A wafer grinder cools its wheel through a groove in the top of the turning wheel flange, and this fixed piece, one per machine and 40 a year, pours 20 L/min of deionised water into it. It hangs under the spindle's nose, which has a radius of 135 mm; measured from the spindle's axis and down from the nose's underside, a cap of 98 mm radius stands inside it, the flange turns 38 mm down at up to 4,000 rpm, and the groove is open from 99 to 112 mm radius. The nose has two M5 threads for this piece, 13 mm deep, 125 mm out along the piece's middle line and 14 mm to either side of it. The water comes at 3 to 4 bar through a G3/8 elbow that points outward from the axis, and slurry splashes everything here.

The stream must fall into a gap only 13 mm wide. A 9 mm outlet at 105.5 mm radius leaves 2 mm on either side. At 20 L/min the water leaves it at 5.2 m/s, which takes about 0.14 bar. A 5 mm outlet would need 17 m/s and 1.4 bar, much of the supply.

The block is 30 mm high and ends 8 mm above the turning flange, so the stream is short and nothing touches. Its inner face stands 1 mm off the cap. From there it runs 46 mm outward, to 10 mm beyond the nose, where the elbow screws in.

Two drillings make the waterway: 10 mm from the outer end and 9 mm from below. They meet inside, so no hole needs a plug. Two M5 screws go up beside the waterway, with sunk heads that stay clear of the flange.

Stainless 304 resists deionised water and slurry. At 40 a year a milled block needs no mould.

The model, in CadQuery:

```python
"""Coolant nozzle, as it hangs: x runs outward from its inner face, 99 mm from the spindle's axis; z = 0 is the nose's underside."""

import cadquery as cq

GUTTER, GUTTER_LIP = (99, 119, 10), 7  # coolant groove in the flange: radii and depth; and how far its lip reaches in from the outer radius
NOZZLE_R = 99
NOZZLE = (46, 40, 30)
NOZZLE_SCREWS = [(26, -14), (26, 14)]
NOZZLE_MOUTH = (GUTTER[0] + GUTTER[1] - GUTTER_LIP) / 2 - NOZZLE_R
CLEAR = {3: 3.4, 4: 4.5, 5: 5.5, 6: 6.6, 8: 9, 10: 11, 12: 13.5, 16: 17.5}  # ISO 273
COUNTERBORE = {3: 6.5, 4: 8, 5: 10, 6: 11, 8: 15, 10: 18, 12: 20, 16: 26}  # DIN 974
G38 = (16.662, 1.337)
PX = (1, 0, 0)
NZ = (0, 0, -1)


def drilled(point, way, diameter, depth):
    """A blind hole into the face that looks toward way; it ends in the drill's point."""
    inward = cq.Vector(*way) * -1
    start = cq.Vector(*point)
    bore = cq.Solid.makeCylinder(diameter / 2, depth, start, inward)
    tip = cq.Solid.makeCone(diameter / 2, 0, 0.3 * diameter, start + inward * depth, inward)
    return cq.Workplane(obj=bore).union(cq.Workplane(obj=tip))


length, wide, high = NOZZLE
major, pitch = G38
port = (length, 0, -high / 2)

nozzle = cq.Workplane("XY").box(length, wide, high, centered=(False, True, False)).translate((0, 0, -high))

# the core hole goes three pitches deeper than the thread
thread = cq.Workplane("YZ", origin=port).circle(major / 2).extrude(-11)
nozzle = (
    nozzle.cut(thread)
    .cut(drilled(port, PX, round(major - pitch, 1), 11 + 3 * pitch))
    .cut(drilled(port, PX, 10, length - NOZZLE_MOUTH))
    .cut(drilled((NOZZLE_MOUTH, 0, -high), NZ, 9, high / 2 + 3))
)

underside = cq.Workplane(cq.Plane(origin=(0, 0, -high), xDir=PX, normal=NZ))
nozzle = (
    nozzle.copyWorkplane(underside)
    .pushPoints(NOZZLE_SCREWS)
    .cboreHole(CLEAR[5], COUNTERBORE[5], 5 + 1)
)

result = nozzle
```
